This is the window over a toy robot's face. It should look dark when off and glow red when the lamp behind it is lit. Datum: head centre, the robot facing −y, z up.

It sits in a recess of the helmet whose flat floor is at y −13. One half of the recess has corners at (x, z) = (0, 16.2), (18.4, 11.6), (21.8, −1.8), (13.2, −8.6) and (11.8, −19.2), rounded 28, 13, 4, 4 and 2.5 mm; the other half mirrors it. The sides open outwards by 0.7°.

A red 5 mm LED stands out of the floor at (0, 0), its tip at y −19.4. The floor is 1.2 mm thick, with holes for 2.2 × 6.5 mm tapping screws at (0, 10) and (0, −13), driven from inside.

Children's fingers will push on it; the head's test press goes through the helmet instead. 200,000 a year, used indoors.

The face has to pass light and take a finger's push, so I choose dark translucent polycarbonate, injection moulded, 1.4 mm thick.

It is barrel-shaped, curved both round the head and from top to bottom, with a largest radius of about 27 mm. The curve stiffens the thin wall and leaves about 6 mm in front of the LED's tip, so the light spreads before it reaches the window.

The outline follows the recess with a gap of about 0.2 mm at the sides and 0.4 mm at top and bottom. Its edges taper 0.6° towards the front so that it leaves the mould.

Two 4.6 mm bosses stand on the inside and rest on the recess's floor. They take the screws from within, so no fastener shows on the face. Their pilot holes end at y −23, about 2 mm short of the outer surface at the upper one, so the screws never break through. The gate is at one corner.

The part in CadQuery (millimetres):

```python
"""Visor."""

import math
import cadquery as cq

WINDOW = [(0, 16.2, 28), (18.4, 11.6, 13), (21.8, -1.8, 4), (13.2, -8.6, 4), (11.8, -19.2, 2.5)]
VISOR = [(24.6, -21), (27, -2), (22.2, 18)]  # (radius about the upright axis, z)
FACE_Y = -13
SMALL = (2.2, 1.7, 4.2)
VISOR_SCREWS = [(0, 10), (0, -13)]


def whole(half):
    """A symmetric outline from its half."""
    return [(-x, z, r) for x, z, r in half] + half[:0:-1]


def outline(corners):
    """A sketch of lines and corner arcs."""
    sketch = cq.Sketch().polygon([(x, z) for x, z, _ in corners + corners[:1]])
    for x, z, radius in corners:
        sketch = sketch.vertices(cq.NearestToPointSelector((x, z, 0))).fillet(radius).reset()
    return sketch


def post(at, tip, root, d, draft=0.6):
    """A round post or core pin, d across at its tip and wider toward its root."""
    root_radius = d / 2 + abs(root - tip) * math.tan(math.radians(draft))
    return (
        cq.Workplane("XY", origin=(at[0], 0, at[1]))
        .polyline([(0, tip), (d / 2, tip), (root_radius, root), (0, root)])
        .close()
        .revolve(360, (0, 0, 0), (0, 1, 0))
    )


def boss(at, tip, root, screw):
    return post(at, tip, root, 2.1 * screw[0])


def pilot(at, mouth, bottom, screw):
    """The cored hole for a tapping screw, true 3 mm from its mouth."""
    d = screw[1] - 2 * (abs(bottom - mouth) - 3) * math.tan(math.radians(0.55))
    return post(at, bottom, mouth, d, 0.55)


def visor_barrel(inset):
    low, mid, high = [(r - inset, z) for r, z in VISOR]
    return (
        cq.Workplane("XZ")
        .moveTo(0, low[1])
        .lineTo(*low)
        .threePointArc(mid, high)
        .lineTo(0, high[1])
        .close()
        .revolve(360, (0, 0, 0), (0, 1, 0))
    )


room = visor_barrel(1.4)
for at in VISOR_SCREWS:
    room = room.cut(boss(at, FACE_Y, -30, SMALL))

# The draft starts far enough back to leave a 0.15 gap to the window at FACE_Y + 1
start = FACE_Y + 1 + 0.15 / math.tan(math.radians(0.6))
window = (
    cq.Workplane("XZ", origin=(0, start, 0))
    .placeSketch(outline(whole(WINDOW)))
    .extrude(start + 35, taper=0.6)
)

visor = visor_barrel(0).intersect(window).cut(room)
for at in VISOR_SCREWS:
    visor = visor.cut(pilot(at, FACE_Y, FACE_Y - 10, SMALL))

result = visor
```
